Housing for the tilting camera of a small drone: it holds the servo that turns it, and a separate front piece holds the lens. Datum: the tilt axis at mid-width; x right, y down, z forward, in mm.

- Fixed brackets stand at x ±12.4. Their axles, 5.4 across, enter from both sides.
- Servo: x -7.6 to 4.9, y ±3.1, z -10.3 to 3.2. It goes in from the front; its shaft points left on the axis.
- The front piece meets the pod at z 6.4, where it is 24 x 16.4 with 3.5 corners. Its lip reaches 1.6 inside. Two posts on it end at z 3.2, on the servo's front.
- The pod turns 90° nose down. Fixed parts begin 13.9 behind the axis, and the floor is 15.2 below it.
- Two thin leads with small plugs leave at the back, right of the servo.
- The servo stalls at 15 N·mm.
- 100,000 a year.

Everything goes in from the front, so the pod is a plain cup of ABS with 1.1 mm walls, moulded over one core. Only the two axle holes need slides. They are 5.6 mm across, 0.2 mm more than the axles.

The back is at z -11.7 and would hit the fixed parts if its edges were square. A 1.5 mm bevel brings the corners to a 13.3 mm radius, which passes with 0.6 mm to spare.

The servo needs no screws. Ribs from the top and bottom hold it to 0.03 mm a side at their feet, two short ribs stop it endways with 0.05 mm, and a low rib on the floor sets its depth. The front piece's posts keep it from sliding out. Its stall torque then goes into the ribs instead of a glued joint. Ribs as thick as the 1.1 mm walls that they stand on would leave sink marks on the outside, so all seven are 0.7 mm thick at their feet, 64% of the wall. That is strong enough: the top and bottom ribs reach 11.3 mm along the servo, over which 15 N·mm is only 1.3 N at each end.

A slot of 4.8 x 3.4 mm in the back lets the leads out with their plugs on. It sits to the right, clear of the servo. The end ribs run from y -1.8 to 1.4, so that the whole slot is free for a plug. If the right one reached y 2.6, it would stand over one corner of the slot, by 0.25 x 1.2 mm, and leave the full width free over only 2.2 mm.

CAD program (CadQuery, mm):

```python
"""Camera pod."""

import math
import cadquery as cq

THIN = 1.1  # wall thickness
RIB_T = 0.7  # rib thickness at the foot, under two thirds of the wall, against sink marks
DRAFT = 1.0
RIB_DRAFT = 0.6
PIVOT_PLAY = 0.2
POD_W = 24
POD_H = 16.4
POD_CORNER = 3.5
POD_BACK = -11.7
POD_CREASE = 6.4
AXLE_D = 5.4
SERVO_X = (-7.6, 4.9)
SERVO_Y = (-10.3, 3.2)
SERVO_H = 6.2


def slope(degrees):
    return math.tan(math.radians(degrees))


def pod_section(inset, z):
    section = cq.Sketch().rect(POD_W - 2 * inset, POD_H - 2 * inset).vertices().fillet(POD_CORNER - inset)
    return section.moved(cq.Location(cq.Vector(0, 0, z)))


def pod_cup(inset=0.0):
    lean = lambda z: inset + (POD_CREASE - z) * slope(DRAFT)
    levels = [
        (lean(POD_CREASE + inset), POD_CREASE + inset),
        (lean(POD_BACK + 1.5), POD_BACK + 1.5 + 0.45 * inset),
        (lean(POD_BACK) + 1.5 - 0.55 * inset, POD_BACK + inset),
    ]
    return cq.Workplane("XY").placeSketch(*[pod_section(*level) for level in levels]).loft(ruled=True)


floor = POD_BACK + THIN
axle_holes = cq.Workplane("YZ").circle((AXLE_D + PIVOT_PLAY) / 2).extrude(POD_W, both=True)
pod = pod_cup().cut(pod_cup(THIN)).cut(axle_holes)

# ribs that make the servo's pocket, and the slot that passes the leads' plugs; the end ribs stop short of it
rib_plane = cq.Workplane("XY", origin=(0, 0, floor - 0.2))
rib_y0, rib_y1 = SERVO_H / 2 + 0.03, POD_H / 2
side_ribs = (
    rib_plane
    .pushPoints([(x, way * (rib_y0 + rib_y1) / 2) for x in (SERVO_X[0] + 2, SERVO_X[1] - 2) for way in (1, -1)])
    .rect(RIB_T, rib_y1 - rib_y0)
    .extrude(1 - (floor - 0.2), taper=RIB_DRAFT)
)
end_ribs = (
    cq.Workplane("XY", origin=(0, 0, floor - 0.2))
    .pushPoints([(x, -0.2) for x in (SERVO_X[0] - 0.05 - RIB_T / 2, SERVO_X[1] + 0.05 + RIB_T / 2)])
    .rect(RIB_T, 3.2)
    .extrude(3.0)
)
floor_rib = (
    cq.Workplane("XY", origin=(0, 0, floor - 0.2))
    .center((SERVO_X[0] + SERVO_X[1]) / 2, 0)
    .rect(SERVO_X[1] - SERVO_X[0] - 4, RIB_T)
    .extrude(SERVO_Y[0] - (floor - 0.2))
)
for ribs in (side_ribs, end_ribs, floor_rib):
    pod = pod.union(ribs.intersect(pod_cup(THIN / 2)))

plug_slot = (
    cq.Workplane("XY", origin=(7.8, 3.1, POD_BACK - 1))
    .rect(4.8, 3.4)
    .extrude(THIN + 1.5)
    .edges("|Z")
    .fillet(0.6)
)

result = pod.cut(plug_slot)
```
